Servo motor shaft, 6,000 a year, up to 3500 rpm. Stations in mm from the mounting face, rearward positive.

- Output: 22 h6, tip at -58; key 8 x 7 x 40 starting 1 mm behind the tip, sunk 4 mm; M8 thread in the end.
- Seal lips run on 30 mm between -4 and 1, with splashed dirt outside.
- Fixed bearing 30 x 62 x 16 from 3.5 to 19.5, circlip 30 x 1.5 ahead of it.
- Rotor core from 28 to 68, bore 32 ±0.035, with a tab 6 wide and 2 high; a 3 mm ring, bore 32, at each end. Core and rings come on from the rear, and their fit carries the torque.
- Floating bearing 20 x 47 x 14 from 102 to 116, circlip 20 x 1.2 behind it.
- Magnet holder, bore 10, from 125 to 133; M3 set screw at 129.5.

Loads: 686 N radial at -37, 196 N axial either way, 14.3 N m reversing.

Bending stress is highest at the step behind the 22 mm end: 686 N × 30.5 mm gives 20 MPa. Plain C45 is ample, but from -5 to 1, where the seal runs, it must be hardened by induction to at least 55 HRC: at 3500 rpm the lips rub at 5.5 m/s, and with dirt outside they would wear a groove in soft steel and leak. The shaft is turned from bar, milled, hardened under the seal, and ground there and on its seats.

The 22 mm end meets the 30 mm journal at -6.5 with a 2 mm fillet. A 36 mm collar from 19.5 to 25 stops the front bearing on one side and the first rotor ring on the other. Behind it every diameter steps down, 32.06, 26, 20 and 10 mm, so all that comes from the rear slides freely to its seat.

The core's seat of 32.06 mm grips even a bore at its upper limit. Its way for the tab is 6.1 mm wide, so the tab only locates. The bearing journals are ground to k5, 0.002 to 0.011 mm over the nominal bores.

The keyway is 7.97 mm wide and holds the key tight. Keyway, tab way and the tail's flat face the same side, so one milling setup reaches all three.

The part in build123d (millimetres):

```python
"""Shaft. Keyway, tab way and flat all face +x."""

import math
from build123d import *

LEAD_IN = 0.5
TAP_DRILL = {3: 2.5, 4: 3.3, 5: 4.2, 6: 5, 8: 6.8, 16: 14.5}
FRONT_BEARING, FRONT_BEARING_AT = (30, 62, 16), 3.5  # 6206, fixed
REAR_BEARING, REAR_BEARING_AT = (20, 47, 14), 102  # 6204, floating
BEARING_FIT = 0.01
FRONT_CLIP = dict(groove=28.6, slot=1.6, t=1.5, b=3.5, lug=5, hole=2, gap=4.2)  # DIN 471 30 x 1.5
REAR_CLIP = dict(groove=19, slot=1.3, t=1.2, b=2.6, lug=4, hole=2, gap=3.6)  # DIN 471 20 x 1.2
STACK_AT, SHEET, SHEETS = 28, 0.5, 80  # the dies gauge the strip and count each pack to 40 +-0.3
STACK_L = SHEET * SHEETS
CORE_BORE = 32
CORE_FIT = 0.06
TAB_W = 6
TAB_H = 2
END_RING_T = 3
SHAFT_D, SHAFT_OUT, SHOULDER_AT, SHOULDER_R = 22, 58, -6.5, 2
END_TAP, END_TAP_DEEP, END_DRILL_DEEP, END_COUNTERSINK = 8, 16, 20, 10
KEY_W = 8
KEY_H = 7
KEY_L = 40
KEYWAY_DEEP = 4
KEY_SET_BACK = 1
KEY_FIT = 0.03  # keyway P9
COLLAR_D, NECK_D, JOURNAL_END_AT, TAIL_D, TAIL_END_AT, ROOT_R = 36, 26, 120, 10, 133, 0.4
TAIL_PLAY, TAIL_FLAT, TAIL_FLAT_L, TAB_PLAY, CENTRE_D = 0.03, 4, 8, 0.1, 4
COLLAR_END_AT = STACK_AT - END_RING_T
SEAT_END_AT = STACK_AT + STACK_L + END_RING_T + 4


def tan(angle):
    return math.tan(math.radians(angle))


def outline(points, plane=Plane.XY):
    """A closed sketch through points (x, y) or (x, y, corner radius)."""
    with BuildSketch(plane) as sketch:
        with BuildLine():
            Polyline(*[p[:2] for p in points], close=True)
        make_face()
        for x, y, *radius in points:
            if radius and radius[0]:
                fillet(sketch.vertices().sort_by_distance((x, y, 0))[0], radius[0])
    return sketch.sketch


def section(points):
    """Half the section of a round feature, through points (r, z)."""
    return outline(points, Plane.XZ)


def blind_hole(d, deep, tap=0, tap_deep=0):
    """A drilled hole that goes down from z = 0 and ends in the drill's point, tapped if a thread is given."""
    mouth = [(tap / 2, 0), (tap / 2, -tap_deep), (d / 2, -tap_deep)] if tap else [(d / 2, 0)]
    with BuildPart() as hole:
        revolve(section([(0, 0), *mouth, (d / 2, -deep), (0, -deep - d / 2 * tan(20))]), Axis.Z)
    return hole.part


def flipped(x, y, z):
    return Location((x, y, z), (180, 0, 0))


def shaft_profile():
    """The shaft's outline (r, station) from tip to tail, without grooves and keyways."""
    tip, front, seat = SHAFT_D / 2, (FRONT_BEARING[0] + BEARING_FIT) / 2, (CORE_BORE + CORE_FIT) / 2
    collar, neck, rear, tail = COLLAR_D / 2, NECK_D / 2, (REAR_BEARING[0] + BEARING_FIT) / 2, (TAIL_D - TAIL_PLAY) / 2
    collar_at, c = FRONT_BEARING_AT + FRONT_BEARING[2], LEAD_IN
    return [(tip - c, -SHAFT_OUT), (tip, c - SHAFT_OUT), (tip, SHOULDER_AT, SHOULDER_R), (front - c, SHOULDER_AT), (front, SHOULDER_AT + 2 * c),
            (front, collar_at, ROOT_R), (collar - c, collar_at), (collar, collar_at + c), (collar, COLLAR_END_AT - c), (collar - c, COLLAR_END_AT),
            (seat, COLLAR_END_AT, ROOT_R), (seat, SEAT_END_AT - 3 * c), (seat - c, SEAT_END_AT), (neck, SEAT_END_AT, SHOULDER_R),
            (neck, REAR_BEARING_AT - c), (neck - c, REAR_BEARING_AT), (rear, REAR_BEARING_AT, ROOT_R), (rear, JOURNAL_END_AT - c), (rear - c, JOURNAL_END_AT),
            (tail, JOURNAL_END_AT, ROOT_R), (tail, TAIL_END_AT - c), (tail - c, TAIL_END_AT)]


CLIP_GROOVES = [(FRONT_CLIP, FRONT_BEARING_AT - FRONT_CLIP["slot"]), (REAR_CLIP, REAR_BEARING_AT + REAR_BEARING[2])]
KEYWAY_END_AT = KEY_SET_BACK + KEY_L - SHAFT_OUT
TAB_WAY_FLOOR, TAB_WAY_AT = CORE_BORE / 2 - TAB_H - 0.2, COLLAR_END_AT + 0.5

def side(x):
    return Plane((x, 0, 0), x_dir=(0, 0, 1), z_dir=(1, 0, 0))

with BuildPart() as shaft:
    revolve(section([(0, -SHAFT_OUT), *shaft_profile(), (CENTRE_D / 2, TAIL_END_AT), (0, TAIL_END_AT - CENTRE_D / 2 / tan(30))]), Axis.Z)
    for clip, at in CLIP_GROOVES:
        revolve(section([(clip["groove"] / 2, at), (COLLAR_D, at), (COLLAR_D, at + clip["slot"]), (clip["groove"] / 2, at + clip["slot"])]), Axis.Z,
                mode=Mode.SUBTRACT)
    with Locations(flipped(0, 0, -SHAFT_OUT)):
        add(blind_hole(TAP_DRILL[END_TAP], END_DRILL_DEEP, END_TAP, END_TAP_DEEP), mode=Mode.SUBTRACT)
        CounterSinkHole(END_TAP / 2, END_COUNTERSINK / 2, END_TAP / 2, counter_sink_angle=60)
    for floor, width, start, end in ((SHAFT_D / 2 - KEYWAY_DEEP, KEY_W - KEY_FIT, -SHAFT_OUT - KEY_W, KEYWAY_END_AT),
                                     (TAB_WAY_FLOOR, TAB_W + TAB_PLAY, TAB_WAY_AT, SEAT_END_AT + TAB_W)):
        with BuildSketch(side(floor)):
            with Locations(((start + end) / 2, 0)):
                SlotOverall(end - start, width)
        extrude(amount=KEY_H, mode=Mode.SUBTRACT)
    with Locations((TAIL_FLAT, 0, TAIL_END_AT)):
        Box(TAIL_D, TAIL_D, TAIL_FLAT_L, align=(Align.MIN, Align.CENTER, Align.MAX), mode=Mode.SUBTRACT)

result = shaft.part
```
